This cover shields the upper live jaws and terminals of a 690 V fuse switch and houses its arc plates. Datum: middle of the panel; y up, z outward; poles at x 0, ±33.

- Base: floor z 10.3; ledges z 39, y 46 to 82; end y 83; side walls' inner faces |x| 51.2, with 4.2 mm holes at y 72, z 40.3, cut flat above at z 41.3; partitions at x ±16.5; earthed M6 panel screws at x ±33, y 12.5, sunk below the floor.
- Jaws: y 33.5 to 42.8, up to z 46.4. A 12 mm test finger must not reach them.
- Blades, 6 thick, swing out about y −69, z 30, radius 109. Fuse bodies swing to y 28.7 and reach down to z 12.
- Nine arc plates, 23 × 16 × 1, fronts at y 33.7, undersides at z 52, 56, 60; their gas must escape upward.
- Cables up to 95 mm² enter from above.
- The door rests at z 46 and leaves room to z 67 over the poles. At x ±16.5 its dividers' lower edge climbs from z 46.8 at y 0 to z 68.1 at y 31.8, and stays there above. Its face, z 76, has openings 4.6 × 13 at x ±43, y 42.4 to 55.5, for a seal.
- 60,000 a year.

Everything live at this end needs one insulating shield that clips on, so I mould it in flame-retardant glass-filled PA6.

Three hoods rise to z 66 over the jaws. Their front wall starts at y 28.6 and leans back with the draft, just clear of the swinging fuse bodies. Each blade slot narrows to 6.8 mm at the jaws' tips, with cheeks behind it, so a 12 mm finger is held off; the margin is small and must be tested.

Grooves 1.1 mm high hold the arc plates. They run out through the back wall, where each widens to an exhaust 17 by 2.6 mm. A slide forms them.

A liner 1.2 mm thick covers the panel screws beneath the links. The end wall has 1 mm slits round panels that break out for cables. Two snap arms, 1.2 mm thick and about 11 long, bend 0.6 mm, under 1% strain. Two posts pass through the door, and one has a 4 mm eye for the seal wire.

The model, in build123d:

```python
"""Upper contact cover."""

from math import radians, tan
from build123d import *

LENGTH, WIDTH, PITCH = 204, 106, 33
SIDE = WIDTH / 2
POLES = (-PITCH, 0, PITCH)
BARRIERS = (-PITCH / 2, PITCH / 2)
DRAFT, WALL, RIB, PLAY, BLEND = 0.6, 2, 1.6, 0.3, 0.5
SLOPE = tan(radians(DRAFT))
BLADE_Z = 27
JAW_Y = 33.5
JAW_L = 9.3
JAW_MID = JAW_Y + JAW_L / 2
ARC_T = 1
ARC_W = 23
ARC_Y = JAW_Y + 0.2
ARC_ZS = (52, 56, 60)
ARC_TIGHT = 0.08
EXHAUST = (17, 2.6)
BASE_END = 83
RIM = 45
INSIDE = 51.2
FLOOR_Z = 10.3
LEDGE_Y = (46, 82)
LEDGE_Z = 39
LATCH_Y, LATCH_Z, LATCH_D, LATCH_H, LATCH_DEPTH = 72, 40.3, 4.4, 1.6, 0.6
CAP_END, DECK_END, DECK_X, HOOD_Y, HOOD_W, HOOD_WALL = 98, 93.5, 47.4, 28.6, 26, 1.3
UPPER_DECK = 46
LOWER_DECK = 47.5
RIDGE_X = 48
HOOD_TOP = 66
HOOD_BACK = 56
POST_X, POST_Y, POST_L, EYE_Z, EYE_D = 43, 47, 8, 79, 4
SEAM = [(BASE_END, RIM), (BASE_END - 0.1, LEDGE_Z), (BASE_END + PLAY, 0)]
DECK_STEP = [(LEDGE_Y[0] - 1, FLOOR_Z), (LEDGE_Y[0] - 0.6, LEDGE_Z)]
TAB_X, TAB_Z = (47, 51), (5, 6.5)
BREAK_X, BREAK_ZS, BREAK_TOP, SLIT = 11.5, (4, 22, 33), 40.5, 1
DASH_ZS, DASH_X, BREAK_SHOULDER, GAS_PORT = (5.5, 13.5, 21.5, 29.5), 5.3, (8.8, 37), (9.8, 42)
SLOT_MOUTH = 9.2
BLADE_SLOT = 7.2
HOOD_SLIT_X = 8.5
HOOD_SLIT_W = 3.8
HOOD_FOOT, FIN_T, FIN_TIP, FIN_END, BARRIER_SLOT = 40, 2.2, 46.5, 40, (2, 23)
CHEEK_X, CHEEK_Y, CHEEK_FOOT, LINER_T = 5.6, JAW_Y - PLAY, BLADE_Z - 1 - RIB, 1.2
FACE = 76
CUT = Mode.SUBTRACT


def span(half, middle=0):
    return middle - half, middle + half


def pad(x, y, z, draft=DRAFT, blend=0):
    """A block over the spans x and y at z[0], which narrows by the draft toward z[1] and may be rounded there."""
    way = 1 if z[1] > z[0] else -1
    with BuildPart(mode=Mode.PRIVATE) as block:
        with BuildSketch():
            Rectangle(x[1] - x[0], y[1] - y[0])
        extrude(amount=abs(z[1] - z[0]), taper=draft)
        if blend:
            fillet(block.edges() - block.edges().group_by(Axis.Z)[0], blend)
    return Plane((sum(x) / 2, sum(y) / 2, z[0]), (1, 0, 0), (0, 0, way)) * block.part


def slab(outline, x, z=None):
    """A side outline (points or a sketch) over the span x; with z, its flanks narrow from z[0] toward z[1]."""
    with BuildPart(mode=Mode.PRIVATE) as block:
        with BuildSketch(Plane.YZ.offset(min(x))):
            Polygon(*outline, align=None) if isinstance(outline, list) else add(outline)
        extrude(amount=abs(x[1] - x[0]), dir=(1, 0, 0))
        if z:
            add(pad(x, span(LENGTH), z), mode=Mode.INTERSECT)
    return block.part


def at_each(xs, shape):
    return [Pos(x, 0, 0) * shape for x in xs]


def both_sides(shape):
    return [shape, shape.mirror(Plane.YZ)]


def hood_front(z, behind=0):
    """A point of the contact cover's wall that faces the fuse links."""
    return HOOD_Y + behind + (z - FLOOR_Z) * SLOPE, z


UPPER = dict(deck=UPPER_DECK, slot_end=41, peak=(32, 67.5),
             brow=([hood_front(UPPER_DECK)], [hood_front(UPPER_DECK - RIB, HOOD_WALL)]),
             hood=[hood_front(HOOD_FOOT), hood_front(56), (33, HOOD_TOP), (HOOD_BACK - 1.5, HOOD_TOP), (HOOD_BACK, HOOD_TOP - 1.5), (HOOD_BACK + 0.3, HOOD_FOOT)],
             room=[hood_front(HOOD_FOOT, HOOD_WALL), hood_front(55.5, HOOD_WALL), (34, HOOD_TOP - RIB), (HOOD_BACK - WALL, HOOD_TOP - RIB), (HOOD_BACK - RIB, HOOD_FOOT)],
             cheek=[(CHEEK_Y + 0.2, 62), (42.5, 62), (42.6, HOOD_TOP)])


def shield_rooms(deck, brow, room, cheek, **_):
    """The inside of a contact cover: end cap, terminal room and hoods, less the cheeks that keep a finger from the jaws."""
    terminals = [hood_front(FLOOR_Z, HOOD_WALL), (DECK_END - RIB, FLOOR_Z), (DECK_END - WALL, deck - RIB), *brow[1]]
    rooms = slab(terminals, span(DECK_X - 1.5), (FLOOR_Z, HOOD_TOP)) + at_each(POLES, slab(room, span(HOOD_W / 2 - WALL), (HOOD_FOOT, HOOD_TOP)))
    cheeks = slab([(HOOD_Y, HOOD_TOP), (HOOD_Y, CHEEK_FOOT), (CHEEK_Y - 0.2, CHEEK_FOOT), *cheek], span(CHEEK_X), (HOOD_TOP, CHEEK_FOOT))
    return [pad(span(SIDE - 1.5), (LEDGE_Y[1], CAP_END - HOOD_WALL), (0, RIM - RIB), blend=BLEND), rooms - at_each(POLES, cheeks)]


def hood_slits():
    """Air slits beside each jaw and in the side walls."""
    places = (-PITCH - HOOD_SLIT_X, -HOOD_SLIT_X, PITCH + HOOD_SLIT_X)
    return [*at_each(places, pad(span(HOOD_SLIT_W / 2), (HOOD_Y - 1, HOOD_Y + 4), (FLOOR_Z, RIM - RIB))),
            *both_sides(pad(span(2, DECK_X - 1), span(HOOD_SLIT_W / 2, JAW_MID), (FLOOR_Z, BLADE_Z + 6)))]


def blade_slots(slot_end, **_):
    """Slots that just pass the blades, flared at the mouth."""
    y = (HOOD_Y - 5, slot_end)
    mouth = pad(span(SLOT_MOUTH / 2), (0, CAP_END), (HOOD_TOP, LOWER_DECK), draft=4) & pad(span(SLOT_MOUTH), y, (HOOD_TOP, HOOD_FOOT))
    return at_each(POLES, pad(span(BLADE_SLOT / 2), y, (HOOD_TOP, BLADE_Z - 1)) + mouth)


def break_outs():
    """Perforations of the cable break-outs, gas openings and barrier slots in the end wall."""
    with BuildSketch(mode=Mode.PRIVATE) as pole:
        with Locations([(BREAK_X, z) for z in DASH_ZS]):
            Rectangle(SLIT, 6.5)
        with Locations([(DASH_X, z) for z in BREAK_ZS]):
            Rectangle(8.6, SLIT)
        with Locations(BREAK_SHOULDER):
            Rectangle(6, SLIT, rotation=-45)
        with Locations(GAS_PORT):
            Rectangle(4.4, 1.5)
        mirror(about=Plane.YZ)
        with Locations((0, BREAK_TOP)):
            Rectangle(9, SLIT)
    with BuildPart(mode=Mode.PRIVATE) as cuts:
        with BuildSketch(Plane.XZ.offset(-CAP_END)):
            add(at_each(POLES, pole.sketch))
            with Locations([(x, RIM) for x in BARRIERS]):
                Rectangle(*BARRIER_SLOT, align=(Align.CENTER, Align.MAX))
                Rectangle(4, 3, align=(Align.CENTER, Align.MAX))
        extrude(amount=2.5, dir=(0, -1, 0))
    return cuts.part


def arc_grooves():
    """The plates' grooves, each widened in the hood's back wall to an exhaust that blows along the panel"""
    groove = pad(span((ARC_W - ARC_TIGHT) / 2), (ARC_Y, HOOD_BACK + 2), (0, ARC_T + 0.1), 0)
    exhaust = pad(span(EXHAUST[0] / 2), (HOOD_BACK - WALL - 0.5, HOOD_BACK + 2), (0, EXHAUST[1]), 0)
    return [Pos(x, 0, z) * (groove + exhaust) for x in POLES for z in ARC_ZS]


def contact_cover(kind, ridges):
    """The cover's body: end cap, deck, hoods, floor liner, phase fins and snap arms."""
    with BuildPart(mode=Mode.PRIVATE) as cover:
        with BuildSketch():
            with Locations((0, BASE_END - 1)):
                Trapezoid(WIDTH, CAP_END - BASE_END + 1, 90 - DRAFT, align=(Align.CENTER, Align.MIN))
        extrude(amount=RIM)
        add(slab([*SEAM, (LENGTH, 0), (LENGTH, RIM)], span(WIDTH)), mode=Mode.INTERSECT)
        deck = [hood_front(FLOOR_Z), *DECK_STEP, (DECK_END, LEDGE_Z), (DECK_END - 0.2, kind["deck"]), *kind["brow"][0]]
        add(slab(deck, span(DECK_X), (FLOOR_Z, HOOD_TOP)))
        add(both_sides(pad(TAB_X, (CAP_END - 1, LENGTH / 2), TAB_Z, 0)))
        add(ridges)
        add(at_each(POLES, slab(kind["hood"], span(HOOD_W / 2), (HOOD_FOOT, HOOD_TOP))))
        # The liner lies between the links and the earthed panel screws
        add(pad(span(DECK_X), (PLAY / 2, HOOD_Y + 1), (FLOOR_Z, FLOOR_Z + LINER_T)))
        fin = [(PLAY, FLOOR_Z), (HOOD_Y + 1, FLOOR_Z), (HOOD_Y + 1, HOOD_FOOT), (FIN_END, RIM), kind["peak"], (PLAY + 0.4, FIN_TIP)]
        add(at_each(BARRIERS, slab(fin, span(FIN_T / 2), (FLOOR_Z, FACE))))
        add([*shield_rooms(**kind), *hood_slits(), *blade_slots(**kind), break_outs()], mode=CUT)
        # Ribs that lap the base's partitions, for creepage
        add(both_sides(pad((PITCH / 2 + 1.4, PITCH / 2 + 3.3), (HOOD_Y + 0.7, FIN_END), (kind["deck"] - 1, FLOOR_Z)) & slab(deck, span(DECK_X))))
        # Snap arms, each with a lug that has a lead-in below
        (low, high), out = span(LATCH_H / 2, LATCH_Z), INSIDE - 0.25
        arm = [(LATCH_Y - 2, low), (BASE_END + 1, low), (BASE_END + 1, RIM - PLAY), (LATCH_Y + 3, low + 3.8), (LATCH_Y - 2, low + 2)]
        add(both_sides(slab(arm, (out - 1.2, out))))
        add(both_sides(pad((DECK_X - 1, SIDE - 1), (BASE_END, BASE_END + WALL), (RIM - 1, low))))
        with BuildSketch(Plane.XZ.offset(-LATCH_Y)):
            Polygon((out, low), (INSIDE + LATCH_DEPTH, low + 1.1), (INSIDE + LATCH_DEPTH, high), (out, high), align=None)
            mirror(about=Plane.YZ)
        extrude(amount=LATCH_D / 2 - 0.5, both=True)
    return cover.part


with BuildPart() as cover:
    add(contact_cover(UPPER, [pad(span(RIDGE_X), (DECK_END - 3, DECK_END - 1), (RIM - 0.5, LOWER_DECK))]))
    add(arc_grooves(), mode=CUT)
    add(pad(span(7), span(3, POST_Y + 1), (HOOD_TOP, HOOD_TOP - 0.3)), mode=CUT)  # label recess
    # Posts through the door: a keeper for an optional lock, and an eye for a seal wire
    near, far = span(POST_L / 2, POST_Y)
    foot = HOOD_TOP - 1
    keeper = [(near, foot), (far - 2.5, foot), (far - 2.7, FACE + PLAY), (far - 1, FACE + PLAY), (far - 1, FACE + 1.3), (far - 3, FACE + 2.5), (near + 0.3, FACE + 2.5)]
    add(slab(keeper, span(1.5, -POST_X), (foot, LENGTH / 2)))
    add(pad(span(1.7, POST_X), (near, far), (foot, FACE - 1)))
    with BuildSketch(mode=Mode.PRIVATE) as eye:
        with Locations((POST_Y, EYE_Z - 3)):
            SlotCenterToCenter(6, POST_L - 0.4, rotation=90)
        with Locations((POST_Y, EYE_Z)):
            Circle(EYE_D / 2, mode=CUT)
    add(slab(eye.sketch, span(1.2, POST_X), (foot, LENGTH / 2)))

result = cover.part
```
